A spring-wire bail hooks over the mains plug at the back of a chiller, so that the cord can't work loose. It swings on two posts, one at each side of the appliance inlet; design the post.

The posts stand 42 mm apart on the inlet's flange, which is 3.5 mm thick with 3.4 mm holes. Under it is a 1.52 mm steel plate with 3.2 mm holes, open behind. The posts also hold the inlet to this plate.

The bail is 1.6 mm wire. Its ends point outward along the line between the posts, 5.7 mm above the flange, and reach 2.5 mm past each post's axis. Its legs swing 4.2 mm inside that axis, and must move freely. It is squeezed by hand to take it out. Dry, indoors. 3,000 a year.

The post is a screw and a hinge in one: an M3 shank below, a head with a cross hole above. It is turned from 6.35 mm hexagon bar in free-cutting brass and nickel-plated. The bar's own flats take a spanner, which keeps the cross hole pointing at the other post while a nut is tightened behind the plate.

The shank is 10 mm long. Flange and plate use 5 mm of it, and the other 5 mm take a lock nut 4 mm high.

The cross hole is 2 mm, so the 1.6 mm wire turns easily. It goes right through two flats, 5.7 mm up. The head is 9 mm high, with 2.3 mm above the hole.

From axis to flat is 3.2 mm, which leaves 1 mm to the bail's swinging leg.

CAD program (OpenSCAD, mm):

```openscad
// Retainer post.

$fn = 96;

POST_EYE = 5.7;
POST_AF = 6.35;
POST_LONG = 9;
POST_SHANK = 10;
POST_HOLE = 2;
eps = 0.01;

// A hexagon with flats toward +y and -y.
module hexagon(flats, z0, z1) {
    translate([0, 0, z0])
        linear_extrude(z1 - z0)
            circle(d = flats / cos(30), $fn = 6);
}

// Revolves diameters and heights about an upright axis.
module turned(profile) {
    rotate_extrude()
        polygon([
            [0, profile[0][1]],
            for (p = profile) [p[0] / 2, p[1]],
            [0, profile[len(profile) - 1][1]]
        ]);
}

difference() {
    union() {
        hexagon(POST_AF, 0, POST_LONG);
        // The shank runs slightly into the hexagon.
        turned([[2.2, -POST_SHANK], [3, 0.4 - POST_SHANK], [3, eps]]);
    }
    translate([0, 0, POST_EYE])
        rotate([90, 0, 0])
            cylinder(d = POST_HOLE, h = 10, center = true);
}
```
